This is the fast shaft of a wrist drive: up to 3000 rpm and 0.53 N m. Datum z 0 is the reducer's seating face, positive toward the reducer. A still-standing or slowly turning cable tube, 13 mm in diameter, runs right through the shaft.

From front to back it carries:
- the reducer's wave generator, 17 mm bore, from z −4 forward to 10.5, with a flat 7.93 mm from the axis that starts only at z −1.5;
- a bearing 17 × 23 × 4, z −4 to −8;
- the motor's rotor, 26 mm bore, z −8.5 to −18.5, bonded on from the front;
- a bearing 17 × 26 × 5, z −21.5 to −26.5;
- a brake disc, 17 mm bore with the same flat, z −30.4 to −33, free to float along the shaft;
- an encoder ring, 15.6 mm bore, pressed on from behind, z −39.5 to −42.

Make 300 a year.

Between the 13 mm tube and the 17 mm bearings there are only 2 mm a side. A 14 mm bore leaves 0.5 mm of air round the tube and 1.5 mm of wall. The flats are 0.6 mm deep, so 0.9 mm remains there. That is enough: 530 / (2 × 181 × 0.9) = 1.6 N/mm² of shear at peak torque. I use 7075-T6, turned from bar, because thin walls with press fits gain from its strength.

The shaft is 48 mm long. Its front 10 mm plug into the wave generator, where a flat carries the torque. A 19 mm nose backs the front bearing. The rotor slides over that nose onto a 26 mm seat and stops at a 30 mm collar, which also offers metal for balancing cuts. Behind it a 19.8 mm shoulder locates the rear bearing.

The rear flat is long enough for the brake disc to float. The last 3.5 mm drop to 15.64 mm, so the encoder ring is pressed only over its own seat and meets no shoulder.

CAD program (build123d, mm):

```python
"""Small rotor shaft."""

import math
from types import SimpleNamespace as Sizes
from build123d import *

LARGE = Sizes(
    ratio=120, flange_d=115, flange_t=9, pcd=102, n=12, m=4, screw=25, body_d=90, depth=27.5,  # reducer
    out_z=21, out_d=76, out_pcd=57, out_n=16, out_pin_r=32, out_screw=12, input_d=35, input_bore=29, input_end=-33.5, pilot_d=40,
    motor_d=85, stack=13, stack_z=-34.5, coil=5.5, gap_d=63, rotor_bore=51, rim=2.2, magnet_over=2, lead_d=6,  # motor
    case_d=96, case_flange=10, floor=-54, wall_z=-54, case_end=-64, boss_d=96, bulkhead=7,  # motor housing
    bearing=(50, 65, 7), washer=(56.4, 64.6, 0.7, 2), shaft_bore=42.03, collar_d=60, flat=1.5,
    brake_d=86, brake_l=12, disc_d=68, brake_pcd=76, brake_m=3, brake_screw=25,
    ring_d=(56, 38), ring_bore=46, ring_t=4, ring_over=1, ring_clear=1.5, reader_d=84,  # encoder
    tube=(27, 25, 21), pilot_rise=4.5, flange_pin=(-5, 18), standoff=15, post_pcd=78, board_z=-91, board_d=100, harness=6, plug_l=12)
SMALL = Sizes(
    ratio=100, flange_d=80, flange_t=7, pcd=72, n=8, m=3, screw=20, body_d=62, depth=3,
    out_z=14, out_d=54, out_pcd=42, out_n=8, out_pin_r=22, out_screw=10, input_d=23, input_bore=17, input_end=-4, pilot_d=28,
    motor_d=50, stack=8, stack_z=-9.5, coil=4, gap_d=35, rotor_bore=26, rim=1.6, magnet_over=1, lead_d=4,
    case_d=56, case_flange=6, floor=-22.5, wall_z=-21.5, case_end=-29, boss_d=44, bulkhead=8,
    bearing=(17, 26, 5), washer=(21.4, 25.6, 0.3, 1.4), shaft_bore=14, collar_d=30, flat=0.6,
    brake_d=42, brake_l=10, disc_d=30, brake_pcd=36, brake_m=2, brake_screw=20,
    ring_d=(29, 21), ring_bore=15.6, ring_t=2.5, ring_over=0, ring_clear=0.5, reader_d=41,
    tube=(13, 12, 10), pilot_rise=2.5, flange_pin=(-10.5, 16), standoff=35, post_pcd=68, board_z=-49, board_d=76, harness=4.5, plug_l=10)
INPUT_HUB_D = 42
INPUT_PCD = 35.5
INPUT_N = 6
INPUT_WEB = 4.5
PLUG_IN = 10  # the small rotor shaft reaches so far into its wave generator
FRONT_BEARING, NOSE = (17, 23, 4), (19, 1.5)
RING_T, READ_GAP, RING_FREE, PCB = 2.5, 0.5, 1, 1.6
SLIP = 0.03
RING_GRIP = 0.04
BEARING_FIT = 0.01
LEAD_IN = 0.5
LARGE.plugs = Sizes(outer=(31, 0, 0), outer_signal=(35, 15.5, 0), inner_signal=(-23, 4.5, 0), wrist=(36, -12, 0),
                    motor=(0, 38, 90), brake=(0, -47.5, 270), encoder=(-33.5, -33.5, 225))
SMALL.plugs = Sizes(outer=(25, -5.5, 0), outer_signal=(34, 6, 0), inner_signal=(-20.5, 4, 0), tool=(31, -16, 333),
                    motor=(0, 32.5, 90), brake=(0, -35.5, 270), encoder=(-25, -25, 225))
CLEAR = {2: 2.4, 3: 3.4, 4: 4.5, 5: 5.5, 8: 9}  # clearance holes
UP = (Align.CENTER, Align.CENTER, Align.MIN)
FAR = 120  # well beyond the shaft


def polar(r, angle):
    return r * math.cos(math.radians(angle)), r * math.sin(math.radians(angle))


def circle_of(pcd, angles):
    """Places on a bolt circle: at the given angles, or so many, half a pitch off the x axis."""
    if isinstance(angles, int):
        angles = [(k + 0.5) * 360 / angles for k in range(angles)]
    return [polar(pcd / 2, a) for a in angles]


def outline(points):
    """Corners (r, z); a third number chamfers that corner."""
    out = []
    for before, (r, z, *c), after in zip(points[-1:] + points, points, points[1:] + points[:1]):
        for other in (before, after) if c else ():
            step = c[0] / math.dist((r, z), other[:2])
            out.append((r + (other[0] - r) * step, z + (other[1] - z) * step))
        out += [] if c else [(r, z)]
    return out


def half_section(points, at):
    with BuildSketch(Plane(at.origin, at.x_dir, -at.y_dir)) as section:
        Polygon(*outline(points), align=None)
    return section.sketch


def turn(points, at=Plane.XY, mode=Mode.ADD):
    """Revolves a half section about the z axis of a plane."""
    return revolve(half_section(points, at), Axis(at.origin, at.z_dir), mode=mode)


def rods(d, z0, z1, spots=((0, 0),), at=Plane.XY, mode=Mode.ADD):
    with Locations(*[at.location * Pos(x, y, min(z0, z1)) for x, y in spots]):
        return Cylinder(d / 2, abs(z1 - z0), align=UP, mode=mode)


def holes(d, z0, z1, spots=((0, 0),), at=Plane.XY):
    return rods(d, z0, z1, spots, at, Mode.SUBTRACT)


def block(x, y, z, at=Plane.XY, mode=Mode.ADD):
    """A box between two x, two y and two z."""
    with Locations(at.location * Pos(sum(x) / 2, sum(y) / 2, sum(z) / 2)):
        return Box(*(abs(b - a) for a, b in (x, y, z)), mode=mode)


def levels(d):
    """Heights of the stack behind the motor."""
    brake_back = d.case_end - d.brake_l
    ring_back = brake_back - d.ring_clear - d.ring_t
    reader_back = ring_back - READ_GAP - PCB
    return Sizes(bearing_back=d.wall_z - d.bearing[2], washer_seat=d.wall_z - d.bearing[2] - d.washer[3], rotor_back=d.stack_z - d.stack - d.magnet_over,
                 lead=d.stack_z - d.stack - d.coil / 2 - 0.3, brake_back=brake_back, ring_step=ring_back + d.ring_t + RING_FREE, ring_back=ring_back,
                 shaft_end=ring_back + d.ring_over, reader_back=reader_back, tube_end=reader_back - READ_GAP - RING_T)


def shaft_section(d):
    z, rotor, journal, bore = levels(d), d.rotor_bore / 2 - SLIP / 2, d.bearing[0] / 2, d.shaft_bore / 2
    collar, shoulder, ring = d.collar_d / 2, journal + 1.4, (d.ring_bore + RING_GRIP) / 2  # the collar stops the rotor and takes its balancing cuts
    rear = [(rotor, z.rotor_back), (collar, z.rotor_back), (collar, d.wall_z + 1.5), (shoulder, d.wall_z + 1.5), (shoulder, d.wall_z),
            (journal + BEARING_FIT / 2, d.wall_z), (journal + BEARING_FIT / 2, z.bearing_back), (journal - SLIP / 2, z.bearing_back - 0.5), (journal - SLIP / 2, z.ring_step, 0.2),
            (ring, z.ring_step), (ring, z.shaft_end, 0.3), (bore, z.shaft_end, 0.2)]
    if d is SMALL:
        plug, seat, back, front = d.input_bore / 2 - SLIP / 2, (FRONT_BEARING[0] + BEARING_FIT) / 2, d.input_end - FRONT_BEARING[2], d.stack_z + d.magnet_over
        return [(bore, d.input_end + PLUG_IN), (plug, d.input_end + PLUG_IN, 0.3), (plug, d.input_end), (seat, d.input_end - 0.5), (seat, back),
                (NOSE[0] / 2, back), (NOSE[0] / 2, front), (rotor, front, LEAD_IN), *rear]
    hub, web = INPUT_HUB_D / 2 + SLIP / 2, d.input_end - INPUT_WEB
    return [(d.input_bore / 2, d.input_end), (hub, d.input_end), (hub, d.input_end + 4, LEAD_IN), (rotor, d.input_end + 4, LEAD_IN), *rear, (bore, web), (d.input_bore / 2, web)]


def flats(d):
    """The two ends of each flat on a rotor shaft: for the brake's hub, and for the small wave generator."""
    return [(d.case_end - 1, levels(d).ring_step)] + [(d.input_end + 2, d.input_end + PLUG_IN)] * (d is SMALL)


d = SMALL

with BuildPart() as shaft:
    turn(shaft_section(d))
    for span in flats(d):
        block((d.bearing[0] / 2 - d.flat, FAR), (-FAR, FAR), span, mode=Mode.SUBTRACT)
    if d is LARGE:
        holes(CLEAR[3], d.input_end, d.input_end - INPUT_WEB, circle_of(INPUT_PCD, INPUT_N))

result = shaft.part
```
